- One of two uprights that hold the top plate of a small press 238 mm above its base plate.
- Datum: the middle of the foot, y toward the ram, z up.
- Foot: two M6 screws from below at y ±11, and a 5 mm dowel at 0 that stands 8 mm out of the base plate.
- Head: two M6 screws from above at y ±30, and a 5 mm dowel at y +15, fixed in this part.
- Load: 408 N upward, 68 mm ahead of the middle, at every stroke.
- Room: air elbows and tubes pass at y +28 and beyond, up to z 100. A bridge starts at y +38.
- Side face: through threads M3 at (11, 113) and (5, 108), M6 at (−12, 121).
- Needed: 30 a year.

The head needs screws 60 mm apart, but the tubes leave less than 28 mm ahead of the foot's middle. So the upright is a T: a 40 mm leg up to 148 mm, then an 80 mm head, with 1.5 mm fillets in the corners.

It is cut by laser from 12 mm S235. The load bends it with 408 × 68 = 28 N m. Across the threaded side holes that gives about 11 MPa. Stiffness matters more: the leg tilts by 0.3 mrad.

12 mm also leaves 3 mm of wall beside the M6 end threads, which are 16 mm deep. A laser edge is not square enough to stand on, so both ends are milled in one holding, which keeps them parallel, and the end holes are drilled in a jig. The dowel hole is a slip fit at the foot and a press fit at the head. Paint finishes it.

The model, in OpenSCAD:

```openscad
// Left upright, drawn lying flat: x points toward the ram (the brief's y), y up (its z),
// and z = 0 is the side face away from the other upright.

$fn = 96;
eps = 0.01;

PITCH = 1;  // M6
REAM_STOCK = 0.2;
PRESS = 0.02;  // interference of dowels and bushes
POINT = 118;  // angle of the drill's point

FRAME_TOP = 250;
FRAME_T = 12;
UPRIGHT_H = FRAME_TOP - FRAME_T;
UPRIGHT_LEG = 40;
UPRIGHT_HEAD = 80;
UPRIGHT_STEP = 148;
UPRIGHT_FILLET = 1.5;
FOOT_PITCH = 22;
HEAD_PITCH = 60;
HEAD_DOWEL = 15;  // ahead of the upright's middle

// Holes start at z = 0 and go up. Threads stand at their major diameter;
// blind holes end in the drill's point.
module tap(d, depth) {
    r = d / 2;
    core = (d - PITCH) / 2;
    deep = depth + 2 * PITCH;
    rotate_extrude()
        polygon([
            [0, -eps], [r, -eps], [r, depth], [core, depth],
            [core, deep], [0, deep + core / tan(POINT / 2)]
        ]);
}

module ream(d, depth, mouth = 0.3) {
    r = d / 2;
    core = round((d - REAM_STOCK) * 10) / 20;
    rotate_extrude()
        polygon([
            [0, -eps], [r + mouth, -eps], [r + mouth, 0], [r, mouth],
            [r, depth], [core, depth], [0, depth + core / tan(POINT / 2)]
        ]);
}

module through(d, at)
    for (p = at)
        translate([p[0], p[1], -eps])
            cylinder(d = d, h = FRAME_T + 2 * eps);

module left_upright_holes() {
    through(3, [[11, 113], [5, 108]]);
    through(6, [[-12, 121]]);
}

module upright_end_holes() {
    // foot
    translate([0, 0, FRAME_T / 2]) rotate([-90, 0, 0]) {
        for (x = [-FOOT_PITCH / 2, FOOT_PITCH / 2])
            translate([x, 0, 0]) tap(6, 16);
        ream(5, 10);
    }
    // head
    translate([0, UPRIGHT_H, FRAME_T / 2]) rotate([90, 0, 0]) {
        for (x = [-HEAD_PITCH / 2, HEAD_PITCH / 2])
            translate([x, 0, 0]) tap(6, 16);
        translate([HEAD_DOWEL, 0, 0]) ream(5 - PRESS, 10);
    }
}

// The T, lying flat.
module upright_outline()
    offset(r = -UPRIGHT_FILLET) offset(delta = UPRIGHT_FILLET) {
        translate([-UPRIGHT_LEG / 2, 0])
            square([UPRIGHT_LEG, UPRIGHT_H]);
        translate([-UPRIGHT_HEAD / 2, UPRIGHT_STEP])
            square([UPRIGHT_HEAD, UPRIGHT_H - UPRIGHT_STEP]);
    }

difference() {
    linear_extrude(FRAME_T) upright_outline();
    left_upright_holes();
    upright_end_holes();
}
```
